- Fixed axle for two gears that turn at different speeds in a small servo.
- Datum: upper face of the lower bush, z up.
- Lower bush: 1.5 bore, from z -1.4 to 0, in a blind hole that ends at z -1.5. The pin must stay fixed here.
- Upper bush: 1.5 bore, from z 7.8 to 9.2, in a pocket closed at z 9.7. It is lowered over the pin with the lid and must lift off again.
- Fast gear: bore 1.52, z 0.05 to 2.9, about 6,600 rpm.
- Slow gear: bore 1.5, z 2.95 to 7.7, about 580 rpm. It loads the pin with 68 N at z 4.55 and 28 N at z 6.95, in the same direction.
- Greased. 3,000 a year.

Treated as a beam between the bushes, the pin sees about 143 N mm under the larger load. At 1.494 across that is some 440 MPa, and the gears rub on it as well. Both points ask for hard steel, so it is stainless 420, sawn from rod, hardened and ground.

One end must grip and the other slip. The foot is ground to 1.515 over 1.2 mm, 0.015 tight in the lower bush. Above it the pin is 1.494, which leaves 0.006 of play in the slow gear and upper bush, and 0.026 in the fast gear.

The step between the two sizes tapers and ends below the bush's upper face, so no gear runs on it. At 11 long, the pin starts on the floor of the blind hole and fills the upper bush, with 0.2 left above. A 0.3 taper at the top guides the gears and the lid on.

The part in OpenSCAD (millimetres):

```openscad
// Centre pin. Here z = 0 is the end of the foot, which lies at z -1.5 in the brief.

$fn = 96;

lead_in = 0.15;
seat_lead_in = 0.3;
pin_bore = 1.5;
pin_play = 0.006;
pin_press = 0.015;
pin_d = pin_bore - pin_play;
pin_foot_d = pin_bore + pin_press;
centre_pin_l = 11;
centre_foot_l = 1.2;

// From the foot, which is pressed in, up to the tapered top.
module pin(length, foot_l) {
    foot = pin_foot_d / 2;
    r = pin_d / 2;
    rotate_extrude()
        polygon([
            [0, 0],
            [foot - lead_in, 0],
            [foot, lead_in],
            [foot, foot_l],
            [r, foot_l + lead_in],
            [r, length - seat_lead_in],
            [r - seat_lead_in, length],
            [0, length]
        ]);
}

pin(centre_pin_l, centre_foot_l);
```
